Behind the rubber disc that shuts a 1 inch water valve there must be something stiff, or the seat would push the rubber aside. The disc is 33 mm across and 5 mm thick, and closes on a flat seat ring from 22.6 to 29 mm diameter, round which the metal falls away at 45°. A 12 mm collar passes through the centre, and a hexagon above it, with a 20.5 mm face, pushes down with up to 2 kN. The whole set is fitted and serviced through a 1-1/2-16 internal thread, about 36.4 mm at its crests. Cold water at 10 bar surrounds it. Yearly need: 20,000.

Rubber pressed by a ring spreads sideways unless its edge is held. The holder is therefore a cup, open downward, with a square-cornered bore of the disc's own 33 mm and a skirt as deep as the disc is thick. It is turned from C360 brass rod and parted off, which needs no press tool.

The outside is 35.6 mm, which passes the thread with 0.4 mm a side and leaves a skirt 1.3 mm thick. The back edge has a 1 mm chamfer so that it does not catch on the thread when the set is drawn out.

The back is 3 mm thick. The seat's mean circle lies less than 3 mm outside the hexagon's face, so the back bends little. Its 12.1 mm hole fits the collar closely and centres the cup.

If the valve is forced shut, the skirt does not spare the rubber. Its rim is level with the disc's face, and its flat starts at 33.6 mm diameter, where the sloping metal is already (33.6 - 29) / 2 = 2.3 mm below the seat. The rim would touch only once the seat had sunk 2.3 mm into the 5 mm disc. The rubber therefore takes the whole 2 kN, about 7.7 N/mm² on the seat ring, and is the part to renew when it is cut or no longer seals.

The model, in FreeCAD:

```python
"""Disc holder. A cup, open downward, that backs the disc's edge over its whole height; z = 0 on its back."""

import FreeCAD as App
import Part
from FreeCAD import Vector

BREAK = 0.3
DISC_D = 33
DISC_T = 5
HOLDER_D, HOLDER_T, HOLDER_HOLE, HOLDER_CHAMFER = 35.6, 3, 12.1, 1  # the holder passes through the body's thread

r, bore, rim = HOLDER_D / 2, DISC_D / 2, -HOLDER_T - DISC_T
hole = HOLDER_HOLE / 2

points = [(hole, 0), (r - HOLDER_CHAMFER, 0), (r, -HOLDER_CHAMFER), (r, rim + BREAK), (r - BREAK, rim),
          (bore + BREAK, rim), (bore, rim + BREAK), (bore, -HOLDER_T), (hole, -HOLDER_T)]
profile = Part.makePolygon([Vector(x, 0, z) for x, z in points + points[:1]])

result = Part.Face(profile).revolve(Vector(0, 0, 0), Vector(0, 0, 1), 360)
Part.show(result)
```
